A temperature probe hangs in a beaker from a horizontal arm on a laboratory stand. Design the piece that joins probe to arm; one per instrument, 10,000 a year.

- The probe is vertical. Its grip is 9 mm in diameter and 51 mm long, ending below in a cone sloping 31°. Its 4 mm sheath ends 190 mm below the top of that cone.
- The user lifts the probe out upward and puts it back at the same height. Beakers are up to 150 mm tall, and the piece must stay above their rim with the tip on the bottom.
- A bought M4 x 8 thumb screw, tightened to 0.15 N m, locks the grip from the side.
- The arm is an 8 mm bar with an M6 end 11 mm long. Its axis crosses the probe's at right angles, and its shoulder stops 33 mm from the probe's axis.
- Expect steam, splashes and wiping with 70% ethanol.

Everything here is holes in a small solid, so I saw 22 mm slices from 6061-T6 bar of one constant section, then drill, tap and anodise them. No mould or casting die is needed, and the anodising stands up to steam and wiping.

The probe drops into a 9.2 mm bore, 17 mm deep, whose floor is the cone left by the drill. That cone matches the grip's end, so it centres the probe and returns it to the same height. A 4.5 mm hole lets the sheath through. The play of 0.2 mm over 17 mm allows about 2 mm of swing at the tip before the screw is tightened.

Below the block 185 mm of sheath stays free, 35 mm more than the tallest beaker.

The end round the probe is a 20 mm circle. Its 5.4 mm wall gives the thumb screw about seven turns of thread, against a clamping force of roughly 150 / (0.2 × 4) = 190 N. The arm's M6 thread is 13 mm deep, so its shoulder seats before the thread runs out.

CAD program (OpenSCAD, mm):

```openscad
// Probe block. The probe's bore is the z axis; the arm screws in along x.

$fn = 96;

TAP_DRILL = [[3, 2.5], [4, 3.3], [6, 5], [10, 8.5]];
DRILL_POINT = 31;  // the slope of a 118 degree point
ARM_THREAD = [6, 11];
PLAY = 0.2;
BLOCK_W = 20;
BLOCK_H = 22;
BLOCK_REACH = 33;
CORNER_R = 1;
PROBE_GRIP = [9, 51];
PROBE_SEAT = -6;
SHEATH_HOLE = 4.5;
THUMB_SCREW = [4, 8];
eps = 0.01;

module outline() {
    hull() {
        circle(d = BLOCK_W);
        for (side = [-1, 1])
            translate([BLOCK_REACH - CORNER_R, side * (BLOCK_W / 2 - CORNER_R)])
                circle(r = CORNER_R);
    }
}

module probe_bore() {
    bore = (PROBE_GRIP[0] + PLAY) / 2;
    top = PROBE_SEAT + BLOCK_H;

    cylinder(d = SHEATH_HOLE, h = BLOCK_H + 2 * eps, center = true);
    // the drill's point centres the grip
    rotate_extrude()
        polygon([
            [0, PROBE_SEAT - bore * tan(DRILL_POINT)],
            [bore, PROBE_SEAT],
            [bore, top],
            [0, top]
        ]);
}

module arm_hole() {
    translate([BLOCK_REACH, 0, 0])
        rotate([0, -90, 0])
            translate([0, 0, -eps]) {
                cylinder(d = ARM_THREAD[0], h = ARM_THREAD[1] + 2 + eps);
                cylinder(d = lookup(ARM_THREAD[0], TAP_DRILL), h = ARM_THREAD[1] + 4 + eps);
            }
}

difference() {
    linear_extrude(height = BLOCK_H, center = true)
        outline();
    probe_bore();
    arm_hole();
    // lock screw
    rotate([-90, 0, 0])
        cylinder(d = THUMB_SCREW[0], h = BLOCK_W);
}
```
